A downward-looking flow and range sensor needs a housing under the nose of a small quadcopter. The sensor is 30 × 19 × 8 mm and weighs 5 g. Its lenses stand 2 mm below its face, its plug and a small lamp are at the front, and it is stuck on with a 1 mm foam pad.

Its centre is 99 mm ahead of the craft's centre, on the centreline. The housing hangs against the flat underside of two rotor guards, held by two M2 screws from below, 73 mm ahead and 4 mm to each side. The rotor openings have a 47 mm radius about points 52 mm ahead and 49 mm to each side; their air should pass freely. In a nose-first bump the housing meets the wall before the guards, with up to 130 N. Use is dry. Yearly need: ten.

The sensor only has to be held and shielded at its sides, so the hood is an open box on a tongue. It is printed in PETG on its top face, and both box and tongue then build up from one flat bed.

The box is 34 × 23 × 10 mm with 1.8 mm walls, which leaves 0.2 mm around the sensor. Pad and sensor together are 9 mm deep in an 8.2 mm recess, so the lenses look out below the rim. The front is cut open for the plug and lamp, and the roof is closed. The rear corners lie just outside the rotor openings.

A 4 mm tongue reaches back to the screws; its end corners overlap the rotor openings by 1.3 mm. In a bump, 130 N at the box's mid-height acts 3 mm below the tongue's middle. Across the two 2.4 mm holes the section is 9.6 × 4²/6 = 25.6 mm³, and the bending stress 15 MPa. A 3 mm tongue, with a 3.5 mm lever and 14.4 mm³, would see 32 MPa, which is close to a print's limit. The screws pass 4 mm of tongue, 6 mm of guard, a 2 mm nose plate and a 2.2 mm lock nut, 14.2 mm in all, so they are M2 × 16.

The roof is closed because it carries 65 N from each side wall to the tongue's edge, 8 mm further in. The whole roof, 1.8 × 23²/6 = 159 mm³, sees 3 MPa in its plane. A window that ended 1.7 mm short of the rear wall would leave only a strip of 1.8 mm wall and 1.7 mm roof behind it. With a section of about 5.8 mm³ that strip would see some 90 MPa, twice what printed PETG bears.

CAD program (FreeCAD, mm):

```python
"""Sensor hood. Its top face lies on z = 0, against the guards' undersides."""

import FreeCAD as App
import Part
from FreeCAD import Vector

TIE_X = 4
TIE_Y = 73
HOOD_W, HOOD_L, HOOD_H, HOOD_WALL, HOOD_TONGUE, HOOD_Y = 34, 23, 10, 1.8, 4, -99
DOWN = Vector(0, 0, -1)


def block(xs, ys, zs):
    """A box between three pairs of faces."""
    sizes = [b - a for a, b in (xs, ys, zs)]
    return Part.makeBox(*sizes, Vector(xs[0], ys[0], zs[0]))


def pegs(points, way, d, length):
    """Cylinders that start at the points and run that way."""
    return [Part.makeCylinder(d / 2, length, point, way) for point in points]


def both(width):
    return -width / 2, width / 2


part = block(both(HOOD_W), [HOOD_Y + y for y in both(HOOD_L)], (-HOOD_H, 0))
part = part.makeFillet(2, [e for e in part.Edges if e.BoundBox.ZLength > HOOD_H / 2])

outline = [(-9, HOOD_Y), (9, HOOD_Y), (7, -TIE_Y + 3), (-7, -TIE_Y + 3)]
outline = [Vector(x, y, 0) for x, y in outline]
tongue = Part.Face(Part.makePolygon(outline + outline[:1])).extrude(DOWN * HOOD_TONGUE)
part = part.fuse(tongue).removeSplitter()

part = part.cut(block(both(HOOD_W - 2 * HOOD_WALL), [HOOD_Y + y for y in both(HOOD_L - 2 * HOOD_WALL)], (-HOOD_H, -HOOD_WALL)))
part = part.cut(block((-HOOD_W / 2 + 3, 11), (HOOD_Y - HOOD_L / 2, HOOD_Y), (-HOOD_H, -HOOD_WALL - 1)))  # plug and lamp
part = part.cut(pegs([Vector(-TIE_X, -TIE_Y, 0), Vector(TIE_X, -TIE_Y, 0)], DOWN, 2.4, HOOD_TONGUE))

result = part
Part.show(result)
```
